On a strap-clamped pipe carrier, a plate on one flank of the shoe holds the pin on which the straps' hook plate hangs.

Datum: the flank's face, midway between the two bolts; x along the flank, y outward, z up.

- Bolts at x = ±103, z = 0, with 19.0 mm shoulders and 25.4 mm heads. The heads sit 9.5 mm out from the flank. The bolt pitch scatters by up to 1 mm.
- Pin: a tube 12.7 mm in diameter and 176 mm long, along x at y = 22.5, z = 0. It must not turn or slide out.
- Two hooks, each from 26 to 75 mm either side of the middle, 3 mm thick and curled to 11 mm outer radius, drop over the pin from outside.
- Load: up to 1,650 N a hook, downward.
- Hands and straps pass close by, so no sharp outer edges.
- Rain and mud.
- 100 a year.

Two hooks on one pin call for support on both sides of each, so the plate has three lugs: 50 mm wide in the middle and 12 mm at the ends. The gaps are 51 mm, 1 mm clear of each side of a hook.

A hundred a year is too few for a forging or casting tool. The plate is milled from 6061-T6 bar and anodised. The web is 9.5 mm thick, as the bolt heads need, and 38 mm high. Beside the middle lug it bends at about (1,650 × 78 − 825 × 57) / (9.5 × 38² / 6) = 36 MPa, with 1,650 N on each hook.

The bolt holes are 19.5 mm high and slotted by 1 mm along the plate for the scatter in pitch. The pin's holes are 13 mm. An M6 hole runs from the inner face through the middle lug to the pin; its set screw holds the pin, and the shoe then covers it. The lugs have R10 corners. The web's outer edge has an R3 round at both ends, which fades out before the lugs. The rims of the lugs' side faces and the web's long outer edges between the two rounds have a 0.5 mm round, as square ones would miss the need for no sharp outer edges. The lugs are 37 mm high and stand 0.5 mm inside the web's edges, so that the web's round runs past them.

The part in CadQuery (millimetres):

```python
"""Hook side plate."""

from math import cos, radians, sin, tan
import cadquery as cq

M6 = (6, 1, 5)
BOLT_X, PLATE_H, PLATE_T, PLATE_ROUND, PLATE_FADE = 103, 38, 9.5, 3, 15
LUG_OUT, LUG_R, PIN_Y = 32, 10, 22.5
EDGE_ROUND = 0.5  # on the web's long outer edges and the rims of the lugs' side faces
HOOK_LUGS = [(-88, -76), (-25, 25), (76, 88)]
PIN_HOLE = 13
BOLT_HOLE, BOLT_SLOT = 19.5, 1  # slotted along the plate for the scatter of the shoe's shrinkage
SET_SCREW_D = M6[0]
BARREL_R = PLATE_H / 2


def plate_rim():
    """The path of the edge round on the web: it follows both ends and runs out toward the lugs."""
    radius = BARREL_R + 0.1
    fade = radians(PLATE_FADE)
    run_out = BOLT_X * tan(fade) + radius / cos(fade)
    x, z = BOLT_X + radius * sin(fade), radius * cos(fade)
    return (
        cq.Workplane("XZ")
        .moveTo(0, -run_out)
        .lineTo(x, -z)
        .threePointArc((BOLT_X + radius, 0), (x, z))
        .lineTo(0, run_out)
        .lineTo(-x, z)
        .threePointArc((-BOLT_X - radius, 0), (-x, -z))
        .close()
    )


def side_plate(lugs):
    bar = (
        cq.Workplane("XZ")
        .slot2D(2 * BOLT_X + PLATE_H, PLATE_H)
        .extrude(-PLATE_T - 0.02)  # a little over the web, so that its round crosses the end rounds cleanly
        .faces(">Y")
        .edges()
        .fillet(EDGE_ROUND)
    )
    plate = plate_rim().extrude(-PLATE_T).faces(">Y").edges().fillet(PLATE_ROUND).intersect(bar)
    for start, end in lugs:
        lug = (
            cq.Workplane("XY", origin=(start, 0, 0))
            .box(end - start, LUG_OUT, PLATE_H - 2 * EDGE_ROUND, centered=(False, False, True))
            .edges("|X and >Y")
            .fillet(LUG_R)
            .faces("|X")
            .edges("not <Y")
            .fillet(EDGE_ROUND)
        )
        plate = plate.union(lug)
    bolt_holes = (
        cq.Workplane("XZ")
        .pushPoints([(-BOLT_X, 0), (BOLT_X, 0)])
        .slot2D(BOLT_SLOT + BOLT_HOLE, BOLT_HOLE)
        .extrude(LUG_OUT, both=True)
    )
    return plate.cut(bolt_holes)


pin_hole = cq.Workplane("YZ", origin=(0, PIN_Y, 0)).circle(PIN_HOLE / 2).extrude(BOLT_X, both=True)
set_screw_hole = cq.Workplane("XZ").circle(SET_SCREW_D / 2).extrude(-PIN_Y)

result = side_plate(HOOK_LUGS).cut(pin_hole).cut(set_screw_hole)
```
